Under the table of a pneumatic slide there is a 1 mm gap to the anodised body below. Two long strips, one on each side of the body's slot, keep dust from drifting in through it.

Each strip lives in a dovetail groove in the table's underside: 2.2 mm wide at the mouth, 3.4 mm at the floor, 2.5 mm deep. End covers close the groove 88 mm apart. On the body, flat metal ends 0.95 mm outside the groove's centre line, where a T-slot begins.

The table is carried by a separate ball guide, so a strip must never take its load or jam, even with the parts at their tolerance limits. It runs dry at up to 1 m/s, from 5 to 60 °C. Quantity: 6,000 a year.

The strip should touch the body but carry nothing, so it floats. It is 0.3 mm narrower than the groove's mouth and can rise 0.6 mm before it meets the floor. Its own weight keeps it on the body.

Acetal slides dry on anodised aluminium. The section is constant, so it is cut from an extruded profile to 87.2 mm, which leaves 0.4 mm at each end for heat and tolerance.

The foot is 1.6 mm wide. That keeps its edge 0.8 mm from the centre line, still on flat metal and clear of the T-slot. Above the mouth the strip widens to about 2.6 mm, so it cannot drop out when the table is lifted off. It slides in from the end before the end covers go on, and needs no fastening.

The part in CadQuery (millimetres):

```python
"""Slide strip."""

import cadquery as cq

BODY_H = 31.5
TABLE_L = 100
TABLE_LOW = BODY_H + 1
STRIP_GROOVE = (2.2, 3.4, 2.5)
STRIP_PLAY, STRIP_FLOAT = 0.3, 0.6  # the strips ride on the body, with this room sideways and upward
END_T = 6
END_X = TABLE_L / 2 - END_T
STRIP_L = 2 * END_X - 0.8


def both_sides(half):
    """The points of a half outline, followed by their mirror images."""
    return half + [(-u, v) for u, v in reversed(half) if u]


def strip_section(groove, foot):
    """A strip that floats in a dovetail of the table and lies on the body; z = 0 is the table's underside."""
    mouth, floor, depth = groove
    neck, top = (mouth - STRIP_PLAY) / 2, depth - STRIP_FLOAT
    half = [(foot / 2, BODY_H - TABLE_LOW), (neck, 0), (neck + (floor - mouth) / 2 * top / depth, top)]
    return cq.Workplane("YZ").polyline(both_sides(half)).close()


result = (
    strip_section(STRIP_GROOVE, 1.6)
    .extrude(STRIP_L / 2, both=True)
    .edges("|X and >Z")
    .fillet(0.3)
)
```
